- One gear for two places in a hand winch: it drives a 24-tooth gear on one shaft and a 48-tooth ring on the next, at 2:1 and 4:1.
- Mating teeth: module 3, 20 degrees, shifted outward by 0.5 module. Centres are 56.6 and 92.7 mm.
- Both shafts are 16.9 mm round with two flats 13.9 mm apart.
- Datum: the end face nearer the crank. In the first place the 24-tooth gear lies from 0 to 7 mm, and a ratchet pawl from 4.8 to 9.8 mm. In the second, the ring lies from 6.3 to 15.3 mm.
- Torque: 35 N m in the first place, 70 N m in the second. The pawl pushes with about 2.7 kN.
- Greased, outdoors. 100,000 a year.

The ratios fix 12 teeth. Unshifted, so few would be undercut at 20 degrees; the half-module shift avoids that and matches the given centres.

The ring reaches 15.3 mm from the datum face, so the pinion is 16 mm wide. That also covers the gear and the pawl in the other place, and one piece serves both.

The ring's mesh is the harder of the two. Its 70 N m makes 3.9 kN at the 18 mm pitch radius, and 3,900 / (9 × 3 × 0.31) is about 460 MPa at the roots. The pawl is harder still on its tooth: 2,700 / (5 × 3 × 0.31) is about 580 MPa if only the 5 mm under the pawl carry it. The tooth runs on at both sides and shares that load, so the real stress is lower. Sintered steel hardened to 50 HRC takes both for occasional full pulls.

Powder pressing suits a straight outline at 100,000 a year, and forms the flatted bore in the same stroke. The bore is 17 mm with flats 14 mm apart, 0.1 mm over the shaft. More than 7 mm of metal remains between bore and roots. The finish is oil only.

CAD program (CadQuery, mm):

```python
"""Pinion. Z runs toward the crank: the datum face is at z = 16, and the origin is on the other end."""

from math import acos, cos, degrees, pi, radians, sin, tan
import cadquery as cq


def polar(r, angle):
    return r * cos(radians(angle)), r * sin(radians(angle))


MODULE, PRESSURE, SHIFT, ADDENDUM, BACKLASH = 3, 20, 0.5, 0.9, 0.3
PINION_Z = 12
PINION_W = 16
PAWL_DIR = 124
SHAFT_D = 17
GEAR_AF = 14
CRANK_A = 189
PINION_PHASE = PAWL_DIR - CRANK_A


def double_d(d, af, length):
    flats = cq.Workplane("XY").rect(2 * d, af).extrude(length)
    return cq.Workplane("XY").circle(d / 2).extrude(length).intersect(flats)


def tooth_points(teeth, phase=0):
    """For each tooth, its two flanks from root to tip and back."""
    pitch = MODULE * teeth / 2
    base = pitch * cos(radians(PRESSURE))
    root, tip = pitch + MODULE * (SHIFT - 1.25), pitch + MODULE * (SHIFT + ADDENDUM)
    involute = lambda r: tan(acos(base / r)) - acos(base / r)
    half = (MODULE * (pi / 2 + 2 * SHIFT * tan(radians(PRESSURE))) - BACKLASH) / (2 * pitch) + involute(pitch)
    low = max(base, root + 0.3 * MODULE)
    flank = [(r, degrees(half - involute(r))) for r in (low + (tip - low) * (i / 4) ** 1.5 for i in range(5))]
    turns = [phase + 360 * k / teeth for k in range(teeth)]
    return [([polar(r, a - w) for r, w in flank], [polar(r, a + w) for r, w in flank[::-1]], polar(root, a + 180 / teeth)) for a in turns]


def gear(teeth, width, phase=0):
    points = tooth_points(teeth, phase)
    outline = cq.Workplane("XY").moveTo(*points[0][0][0])
    for (rise, fall, root), (after, _, _) in zip(points, points[1:] + points[:1]):
        outline = (
            outline.spline(rise[1:], includeCurrent=True)
            .lineTo(*fall[0])
            .spline(fall[1:], includeCurrent=True)
            .threePointArc(root, after[0])
        )
    return outline.close().extrude(width)


teeth = PINION_Z
width = PINION_W
phase = PINION_PHASE
play = 0

result = gear(teeth, width, phase).cut(double_d(SHAFT_D + play, GEAR_AF + play, width))
```
